Inside a control cabinet, a plate with the switchgear is held at its lower part by a shelf. Its upper part needs a support across the cabinet.

- The cabinet's side walls are 2 mm mild steel, 652 mm apart inside.
- The plate is 2 mm thick and lies against the support's front. Two M5 x 10 screws come from the front, level with each other and 250 mm either side of the cabinet's middle.
- Nobody can hold a nut behind it.
- Plate and switchgear weigh about 8 kg. A fitter may push on them with 100 N.
- Cabinet and support are painted together; the screws must still go in afterwards.
- Quantity: 60 a year.

A flat bar, welded at both ends to the cabinet's sides, is enough. S235 matches the walls for welding. The laser cuts the bar to its 652 mm length and marks out the holes in the same pass, and these are then drilled and tapped.

The section is 30 x 6 mm, standing on edge. The thickness comes from the thread: 6 mm gives M5 more than a full diameter of engagement, and the 10 mm screw passes the plate with 8 mm left, so it uses all of it. No nut is needed.

The plate bears on the bar between the screws too, so at worst the push of 100 N lands in the middle. Even with ends free to tilt, and with no help from the plate, that is 100 x 652 / 4 / 180 = 91 MPa, and S235 yields at 235 MPa. At one screw, 76 mm from the end, and with the threaded hole taken off the section, it is 100 x 76 x 576 / 652 / 150 = 45 MPa. The weight acts along the 30 mm side, where the bar is five times stronger. The threads are masked before painting.

CAD program (build123d, mm):

```python
"""Gear bar, drawn lying on its back: x = 0 is the cabinet's middle, y points up in the cabinet, and the front is at z = 6."""

import math
from collections import namedtuple
from build123d import *

PITCH = {3: 0.5, 4: 0.7, 5: 0.8, 6: 1, 8: 1.25, 10: 1.5, 12: 1.75, 16: 2, 20: 2.5}
CUT = Mode.SUBTRACT


def top(z, x=0, y=0):
    return Plane((x, y, z), (1, 0, 0), (0, 0, 1))


def polar(r, angle):
    return r * math.cos(math.radians(angle)), r * math.sin(math.radians(angle))


def ring(circle, count, start=0):
    return [polar(circle / 2, start + 360 * k / count) for k in range(count)]


Holes = namedtuple("Holes", "kind face spots d depth through pitch sink_d sink", defaults=(False, 0, 0, 0))


def tapped(face, spots, m, depth, through=False, pitch=None):
    return Holes("tap", face, spots, m, depth, through, pitch or PITCH[m])


def hole_sizes(holes):
    """The drill, the depth of its full diameter, and the depth of the tap or reamer that follows."""
    if holes.kind == "tap":
        cut = holes.depth + 2 * holes.pitch * holes.through
        return round(holes.d - holes.pitch + 0.01, 1), cut + 2 * holes.pitch, cut
    if holes.kind == "ream":
        return holes.d - 0.2, holes.depth + holes.through + 1, holes.depth + holes.through
    return holes.d, holes.depth + 0.5 * holes.through, 0


def outline(points, r=0):
    """A polygon; a third number at a corner is its own radius."""
    with BuildSketch() as sketch:
        Polygon(*[p[:2] for p in points], align=None)
        for p in points:
            if radius := p[2] if len(p) > 2 else r:
                fillet(sketch.vertices().sort_by_distance((*p[:2], 0))[0], radius)
    face = sketch.sketch.face()
    return face if face.normal_at().Z > 0 else -face


def rect(x0, x1, y0, y1, r=0):
    return outline([(x0, y0), (x1, y0), (x1, y1), (x0, y1)], r)


def pad(sketch, face, length, mode=Mode.ADD, taper=0, both=False):
    return extrude(face * sketch, length, dir=face.z_dir, taper=taper, both=both, mode=mode)


def drill(*sets):
    for holes in sets:
        d, deep, cut = hole_sizes(holes)
        wide, first = (holes.sink_d, holes.sink) if holes.sink else (holes.d, cut)
        mouth = [(wide / 2, 1), (wide / 2, -first), (d / 2, -first)] if first else [(d / 2, 1)]
        tool = Solid.revolve(Plane.XZ * outline([(0, 1), *mouth, (d / 2, -deep), (0, -deep - 0.3 * d)]), 360, Axis.Z)
        add([holes.face.location * Pos(*spot) * tool for spot in holes.spots], mode=CUT)


CONSOLE = (-1602, -946, -158, 1028)  # x from, x to, y from, y to
CONSOLE_WIDE = CONSOLE[1] - CONSOLE[0]
SKIN = 2
GEAR_BAR = (30, 6)
GEAR_BAR_THREADS = tapped(top(GEAR_BAR[1]), ring(500, 2), 5, GEAR_BAR[1], True)

half, (wide, thick) = CONSOLE_WIDE / 2 - SKIN, GEAR_BAR
with BuildPart() as bar:
    pad(rect(-half, half, -wide / 2, wide / 2), top(0), thick)
    drill(GEAR_BAR_THREADS)

result = bar.part
```
